Design the floor plate of a 32 kg wheeled indoor robot; 120 a year. Datum: plate centre, x left, y aft, mm.

- Room: inside a rounded-square tray, at its floor 429 across in x and 431 in y.
- M4 screws pass through at (±10, ±207), (±189.2, ±97.9), (±180.8, ±116.1).
- Casters sweep 89 mm circles at (±75, ±160).
- Dropped tyres fill 45 × 131 at (±165, 0); their brakes reach x = ±202, 27 long.
- Posts with 9 mm spigots locate at (±117, ±40).
- M4 screws end in the plate, without nuts: (±144, ±120), (±144, ±148), (±80, ±12), (±74, ±35), and (94, 8), which holds the earth lead's terminal on top.
- M5 screws pass at (±88.8, −71) and (±88.8, −97); each pair holds 314 N.
- A 130 × 104 battery enters centrally from below, gripped by hand. Its 20 × 20 socket is at (44, 50); its tray is 109 wide in y.

Everything in the base locates from this plate, so it is one flat piece, laser-cut from 5 mm S235 and powder coated. Five millimetres gives an M4 hole about six full turns of thread, which replaces the nuts.

The outline is 428 mm across, at least 0.5 mm inside the tray all round. The caster wells are 92 mm wide and run out through the rim: closed round the casters, they would still break through it. The wheel wells are 54 × 136 mm, with a pocket for each brake that still leaves at least 9 mm of steel outside it.

The hatch is 134 × 113 mm, which clears the tray by 2 mm each side. Two notches, 44 mm wide, reach 14 mm past the battery for fingers, and a third passes the socket.

The post holes are reamed, because the posts locate what stands above. Edges and tapped holes are broken by 0.3 mm on both faces. The powder is kept off the tapped and reamed holes, and off a 10 mm spot on top at (94, 8), where the earth lead's terminal needs bare steel.

CAD program (build123d, mm):

```python
"""Base plate. The casters' wells are open to the rim. The hatch has two notches for fingers and one for the battery's socket."""

import math
from bisect import bisect
from itertools import accumulate
from build123d import *

UP = (0, 0, 1)
AFT = (0, 1, 0)
LEFT = (1, 0, 0)
CUT = Mode.SUBTRACT
CLEAR = {3: 3.4, 4: 4.5, 5: 5.5, 6: 6.6}


def pair(x, y):
    return [(x, y), (-x, y)]


def corners(x, y, about=(0, 0)):
    return [(about[0] + i * x, about[1] + j * y) for i, j in ((1, 1), (-1, 1), (-1, -1), (1, -1))]


def polar(radius, *angles):
    return [(radius * math.cos(math.radians(a)), radius * math.sin(math.radians(a))) for a in angles]


DRAFT = 2
BAND = [(20, 215, 216, 2.5), (21, 218, 219, 2.5), (23, 220, 221, 2.5), (28, 222, 223, 2.5), (55, 226, 227, 2.5), (72, 228, 229, 2.5)]
FOOT_BLOCKS = {"middle": (0, 207, 90), "left": (185, 107, 25), "right": (-185, 107, 155)}  # x, y, and the way it faces
FOOT_SCREW = 10
BASE_T = 5
BASE_HALF = 214
WHEEL_X = 165
WHEEL_WELL = (54, 136, 8)
BRAKE_WELL = (24, 38, 6)
POST_X = 117
POST_Y = 40
SPIGOT_D = 9
POSTS = corners(POST_X, POST_Y)
PIVOT_Y = -84
CAP = (38, 40, 8)
CARRIER_W = CAP[0]
PIVOT_BLOCK = (40, 45, 16)
BUSH_FLANGE = (24, 1)
END_PLAY = 0.2
PIVOT_SHOULDER = POST_X - CARRIER_W / 2
PIVOT_BOLT = 13
BLOCK_X = PIVOT_SHOULDER - END_PLAY - BUSH_FLANGE[1] - PIVOT_BLOCK[2]
PIVOT_SCREWS = corners(BLOCK_X + PIVOT_BLOCK[2] / 2, PIVOT_BOLT, (0, PIVOT_Y))
CASTER_X = 75
CASTER_Y = 160
CASTER_WELL = 92
CASTERS = corners(CASTER_X, CASTER_Y)
BRIDGE_FEET = pair(144, 120) + pair(144, 148)
BATTERY = (130, 104, 80)
HATCH = (134, 113, 3)
PACK_SOCKET, PACK_SOCKET_AT, FINGER_NOTCH = (20, 20), (44, 50), (44, 14)  # the socket overhangs the pack's back, and passes the hatch one way round only
TRAY_HOLES = corners(74, 35)
STRAP_HOLES = corners(80, 12)
EARTH_AT = (94, 8)


def stride(a, b):
    return math.hypot(b[0] - a[0], max(abs(v - u) for u, v in zip(a[1:], b[1:])))


def spaced(table, count):
    """So many rows of a table, at even steps."""
    run = [0, *accumulate(stride(a, b) if len(a) > 2 else math.dist(a, b) for a, b in zip(table, table[1:]))]
    spots = [(min(bisect(run, s), len(run) - 1), s) for s in (run[-1] * k / (count - 1) for k in range(count))]
    return [tuple(u + (v - u) * (s - run[i - 1]) / (run[i] - run[i - 1]) for u, v in zip(table[i - 1], table[i])) for i, s in spots]


def arch(a, b, n, draft=0, points=17):
    """Half an oval from (a, 0) over (0, b) to (-a, 0), whose sides lean in by the draft."""
    lean, fine = math.tan(math.radians(draft)) * b, []
    for t in (k * math.pi / 400 for k in range(401)):
        rise = round(math.sin(t), 12) ** (2 / n)
        fine.append(((a - lean * rise) * math.copysign(abs(math.cos(t)) ** (2 / n), math.cos(t)), b * rise))
    step = sum(math.dist(p, q) for p, q in zip(fine, fine[1:])) / (points - 1)
    ways = [Vector(-lean, way * b).normalized() * step for way in (1, -1)]
    return Edge.make_spline([Vector(p) for p in spaced(fine, points)], ways, parameters=list(range(points)), scale=False)


def oval(a, b, n, draft=0):
    half = arch(a, b, n, draft, 21)
    return Wire([half, half.rotate(Axis.Z, 180)])


def at(x, y, z, way=UP):
    return Plane((x, y, z), z_dir=way).location


def bosses(spots, d, start, end, along="Z", mode=Mode.ADD):
    """Cylinders from start to end along an axis, at spots given by the other two coordinates."""
    middle = (start + end) / 2
    places = {"Z": lambda u, v: at(u, v, middle), "Y": lambda u, v: at(u, middle, v, AFT), "X": lambda u, v: at(middle, u, v, LEFT)}[along]
    with Locations(*(places(*s) for s in spots)):
        Cylinder(d / 2, abs(end - start), mode=mode)


def holes(spots, d, start, end, along="Z"):
    bosses(spots, d, start, end, along, CUT)


def foot_screws(x, y, facing):
    return [(x + u, y + v) for u, v in polar(FOOT_SCREW, facing - 90, facing + 90)]


def band_screws():
    return [(side * x, side * y) for side in (-1, 1) for foot in FOOT_BLOCKS.values() for x, y in foot_screws(*foot)]


def both_ends(spots):
    return spots + [(-x, -y) for x, y in spots]


BASE_TAPS = both_ends(BRIDGE_FEET) + STRAP_HOLES + TRAY_HOLES + [EARTH_AT]

with BuildPart() as base:
    with BuildSketch():
        add(Face(oval(BASE_HALF, BASE_HALF, BAND[0][3], DRAFT)))
        for x, y in CASTERS:
            SlotCenterPoint((1.5 * x, 1.5 * y), (x, y), CASTER_WELL, mode=CUT)
        with Locations(*pair(WHEEL_X, 0)):
            RectangleRounded(*WHEEL_WELL, mode=CUT)
        with Locations(*pair(WHEEL_X + WHEEL_WELL[0] / 2, 0)):
            RectangleRounded(*BRAKE_WELL, mode=CUT)
        RectangleRounded(*HATCH, mode=CUT)
        RectangleRounded(FINGER_NOTCH[0], BATTERY[1] + 2 * FINGER_NOTCH[1], 6, mode=CUT)
        with Locations(PACK_SOCKET_AT):
            RectangleRounded(PACK_SOCKET[0] + 6, PACK_SOCKET[1] + 6, 3, mode=CUT)
    extrude(amount=BASE_T)
    holes(POSTS, SPIGOT_D, 0, BASE_T)
    holes(band_screws(), CLEAR[4], 0, BASE_T)
    holes(BASE_TAPS, 4, 0, BASE_T)
    holes(PIVOT_SCREWS, CLEAR[5], 0, BASE_T)

result = base.part
```
